- The rotating cap of an outrunner motor: it joins shaft, magnets and propeller.
- Datum: the motor's mounting face, z upward on the axis.
- Shaft: a ground seat of 5.025 ± 0.0025 mm (js5), ending at z = 19.5, with a 7 mm collar below it whose upper face is at z = 15.4. The shaft must not slip while a lock nut with up to 1.6 N m of drag is turned.
- Propeller: a 13 mm hub sits at z = 20.
- Steel ring: 30.5 mm bore, 33 mm outside, from z = 6 to 14.5, hung from the cap.
- Fourteen magnets, 5 mm wide and 1 mm thick, line the ring up to z = 13, and need even spacing.
- Stator inside: 28 mm across, up to z = 13; coils up to z = 14.7. They need cooling air.
- 0.3 N m at 21,500 rpm.
- 4,000 a year.

Everything here must run true to one axis, so the bell is turned from 7075-T6 bar, then milled and anodised.

The bore is 5 mm H7. Against the 5.025 mm seat it gives 0.011 to 0.028 mm of interference over about 3.8 mm. At the loosest fit the pressure is about 75 MPa, which grips with 1.7 N m at a friction of 0.15 but only 1.1 N m at 0.10. The lock nut's 1.6 could therefore turn the shaft in a bell that is only pressed on. The seat must also be bonded with retaining compound and its activator: at 10 MPa over 60 mm² and a 2.5 mm radius that adds 1.5 N m. The joint still needs testing, at the loosest fit.

A spigot of 30.46 mm enters the steel ring and leaves room for adhesive; the ring stops on a shoulder at z = 14.5. The spigot's lower edge has fourteen notches 5.05 mm wide. Each magnet slides up into its own notch, which sets the spacing without a jig.

The ceiling at z = 15.4 clears the coils by 0.7 mm. Six windows, separated by 2.4 mm spokes, let air through to them. A 12 mm boss gives the propeller a flat seat.

The model, in build123d:

```python
"""Bell."""

from build123d import *

STATOR_D = 28
STATOR_H = 7
STATOR_Z = 6
RIM_Z = STATOR_Z + STATOR_H
BEARING_ID = 5
TUBE_TOP = 13.5
SHIM_T = 0.3
ORING_GAP = 0.8
COLLAR_T = 0.8
COLLAR_Z = TUBE_TOP + SHIM_T + ORING_GAP
CEILING_Z = COLLAR_Z + COLLAR_T
BELL_D, RING_TOP, SHOULDER_Z, SHOULDER_R = 33, 14.5, 17.5, 2.5
RING_WALL = 1.25  # carries half of each magnet's flux to its neighbour
RING_ID = BELL_D - 2 * RING_WALL
SPIGOT_D, SPIGOT_ID = RING_ID - 0.04, 28.8  # leaves room for the ring's adhesive
BOSS_D, BOSS_Z, SEAT_Z = 12, 18.8, 20
SPOKES, SPOKE_W, WINDOW_IN, WINDOW_OUT, WINDOW_R = 6, 2.4, 7, 13.2, 1.3
POLES = 14
MAGNET_W = 5
NOTCH_W, TEETH_Z = MAGNET_W + 0.05, RIM_Z - 1.5  # the bell's castellated rim sets the magnets' pitch


def rounded(corners):
    """A polygon from (x, y, corner radius)."""
    with BuildSketch() as sketch:
        Polygon(*[c[:2] for c in corners], align=None)
        for x, y, r in corners:
            if r:
                fillet(sketch.vertices().sort_by_distance((x, y, 0))[0], r)
    face = sketch.face()
    return face if face.normal_at().Z > 0 else -face


def turned(profile):
    """The half section of a round piece from (radius, z), ready to revolve about Z."""
    with BuildSketch(Plane.XZ) as section:
        add(rounded([(*p, 0)[:3] for p in profile]))
    return section.sketch


def bell_windows():
    with BuildSketch() as windows:
        Circle(WINDOW_OUT)
        Circle(WINDOW_IN, mode=Mode.SUBTRACT)
        with PolarLocations(WINDOW_OUT - 2, SPOKES):
            Rectangle(WINDOW_OUT, SPOKE_W, mode=Mode.SUBTRACT)
        fillet(windows.vertices(), WINDOW_R)
    return windows.sketch


BELL_SKIN = [(BOSS_D / 2, SEAT_Z), (BOSS_D / 2, BOSS_Z, 0.5), (BELL_D / 2, SHOULDER_Z, SHOULDER_R), (BELL_D / 2, RING_TOP)]

bore = BEARING_ID / 2
with BuildPart() as bell:
    revolve(turned([(bore, SEAT_Z), *BELL_SKIN, (SPIGOT_D / 2, RING_TOP), (SPIGOT_D / 2, TEETH_Z + 0.3), (SPIGOT_D / 2 - 0.3, TEETH_Z),
                    (SPIGOT_ID / 2, TEETH_Z), (SPIGOT_ID / 2, CEILING_Z), (bore + 0.3, CEILING_Z), (bore, CEILING_Z + 0.3)]))
    extrude(bell_windows(), amount=SEAT_Z, mode=Mode.SUBTRACT)
    with BuildSketch(), PolarLocations(SPIGOT_D / 2, POLES):
        Rectangle(SPIGOT_D - STATOR_D + 2, NOTCH_W)
    extrude(amount=RIM_Z, mode=Mode.SUBTRACT)

result = bell.part
```
